Under the wrist fork of a robot arm is a hand opening to the motor plugs. It needs a lid that a fitter can take off in a minute, sixty a year.

- Datum: the wrist joint's axis and the forearm's centreline. Positions in mm, right and forward.
- Opening: corners at (−12, −380), (42, −380), (62, −330), (62, −246), (12, −246).
- The fork, in cast aluminium, has a flat machined pad round it, at least 10 wide.
- M4 threads in the pad: (−16.8, −384), (44.7, −384), (66, −242), (8.7, −242).
- No load but the odd knock from a carton. Dust must stay out.
- Every gram counts, since it hangs far out on the arm.
- The lid should stand out as little as possible.

A flat lid on a machined pad closes well enough against dust without a lip or a bend. It is laser-cut from 2 mm aluminium 5052. That thickness stands out little, and it resists a knock over an opening at most about 65 mm wide.

The outline runs 10 mm outside the opening all round. This uses the pad's width and leaves 6 mm from each screw's centre to the edge. The corners have a 6 mm radius, so they don't catch on cartons or hands.

Four 4.5 mm holes suit the threads. With a screw near each end of both long sides, the sheet lies flat. Lid and fork are both aluminium, so they expand alike and don't corrode each other. A powder coat protects the surface. The lopsided shape fits only one way round, so it can't be put back wrongly.

The model, in CadQuery:

```python
"""Plug hatch. The wrist motors' plugs and the clamp of their cables lie behind it."""

import cadquery as cq

Z = cq.Vector(0, 0, 1)  # up
CLEAR = {3: 3.4, 4: 4.5, 5: 5.5, 6: 6.6, 8: 9, 10: 11, 12: 13.5, 16: 17.5, 20: 22}
SHEET_T = 2
PLUG_WINDOW = [(-12, -380), (42, -380), (62, -330), (62, -246), (12, -246)]
PLUG_HATCH_LAP = 10


def inset(points, by):
    """The closed line that runs to the left of this one, by one distance."""
    dots = [cq.Vector(x, y, 0) for x, y in points]
    normals = [Z.cross(b - a).normalized() for a, b in zip(dots, dots[1:] + dots[:1])]
    moved = []
    for k, dot in enumerate(dots):
        m, n = normals[k - 1], normals[k]
        spot = dot + (m + n) * (by / (1 + m.dot(n)))
        moved.append((spot.x, spot.y))
    return moved


PLUG_HATCH = inset(PLUG_WINDOW, -PLUG_HATCH_LAP)
PLUG_HATCH_SCREWS = [spot for k, spot in enumerate(inset(PLUG_HATCH, 6)) if k != 2]
r = 6

result = (
    cq.Workplane("XY")
    .polyline(PLUG_HATCH)
    .close()
    .extrude(SHEET_T)
    .edges("|Z")
    .fillet(r)
    .faces(">Z")
    .workplane(origin=(0, 0, 0))
    .pushPoints(PLUG_HATCH_SCREWS)
    .hole(CLEAR[4])
)
```
